This stub axle carries a double road wheel on the suspension lever of a tracked robot. The lever is a 15.88 mm plate with a 25.3 mm hole, and its outer face is the datum. The wheel's two ball bearings, 25 mm bore and 15 mm wide, stand with a 36 mm spacer between them from 62 to 128 mm, and are clamped by an M20 locknut 24 mm high under a cap that leaves room up to 155 mm. Only the bearings' inner rings, about 33.6 mm outside, may be touched. The wheel presses with up to 4 kN at 95 mm, and in turns 1 kN pushes sideways at its 70 mm radius. The robot works in mud and water, and 900 axles are needed a year.

The highest bending is at the lever: 4 kN × 95 mm + 1 kN × 70 mm = 450 N·m. A 33 mm shank sees 128 MPa there, which suits S355, a steel that also welds to the lever without trouble. The same 33 mm ends in the shoulder at 62 mm and touches only the inner ring, so the shank needs no extra step.

The bearing seat is 25 mm; at the shoulder it still carries 202 N·m, which gives 132 MPa. It stops at 127 mm, 1 mm inside the stack, so the nut clamps the rings and not the axle. A 16.5 mm relief lets the thread run out. The M20 thread ends at 154 mm, past the locknut and just inside the cap.

At the other end a 25 mm spigot enters the plate by 12.7 mm. It locates the axle and leaves 3.2 mm of the hole free for a weld from behind; a second weld, round the shank, must carry most of the bending, because the spigot is thinner. Everything is round and on one axis, so the axle is turned from bar.

The model, in build123d:

```python
"""Lever axle."""

import math
from build123d import *

P13 = 12.7
P16 = 15.88
TRACK_Y = 378
WHEEL_WIDTH = 90
SHOCK_Y = 308
SPRING_D = 48
LEVER_Y = SHOCK_Y - SPRING_D / 2 - 1 - P16
WHEEL_Y = TRACK_Y - WHEEL_WIDTH / 2
BEARING_IN = 12
AXLE_SPIGOT = 25
AXLE_END_Y = WHEEL_Y + WHEEL_WIDTH - BEARING_IN - 1
Y = Vector(0, 1, 0)


def section(*points):
    """Half section of a round piece, from corners (diameter, z). A third size is a chamfer; ("R", radius) between two corners is an arc."""
    corners, arcs = [], {}
    plain = [p for p in points if p[0] != "R"]
    spots = [Vector(p[0] / 2, 0, p[1]) for p in plain]
    k = 0
    for p in points:
        if p[0] == "R":
            arcs[len(corners) - 1] = p[1]
            continue
        here, neighbours = spots[k], (spots[k - 1], spots[(k + 1) % len(spots)])
        corners += [here + (n - here).normalized() * p[2] for n in neighbours] if len(p) > 2 else [here]
        k += 1
    edges = []
    for k, (a, b) in enumerate(zip(corners, corners[1:] + corners[:1])):
        if k in arcs:
            sag = math.copysign(abs(arcs[k]) - math.sqrt(arcs[k] ** 2 - (b - a).length ** 2 / 4), arcs[k])
            edges.append(Edge.make_three_point_arc(a, (a + b) / 2 + Y.cross(b - a).normalized() * sag, b))
        else:
            edges.append(Edge.make_line(a, b))
    return Face(Wire(edges))


face_y = LEVER_Y + P16
shank = 33

seat, end = WHEEL_Y + BEARING_IN - face_y, AXLE_END_Y - face_y
step = [(shank, seat - 2, 1), (33, seat - 2)] * (shank > 33)  # only the inner ring meets the shoulder
with BuildPart() as part:
    revolve(section((0, -P13), (AXLE_SPIGOT, -P13, 0.5), (AXLE_SPIGOT, 0), (shank, 0), *step, (33, seat, 0.5), (25, seat), (25, end, 0.6), (16.5, end),
                    (16.5, end + 4), (20, end + 4), (20, end + 27, 1.5), (0, end + 27)), Axis.Z)

result = part.part
```
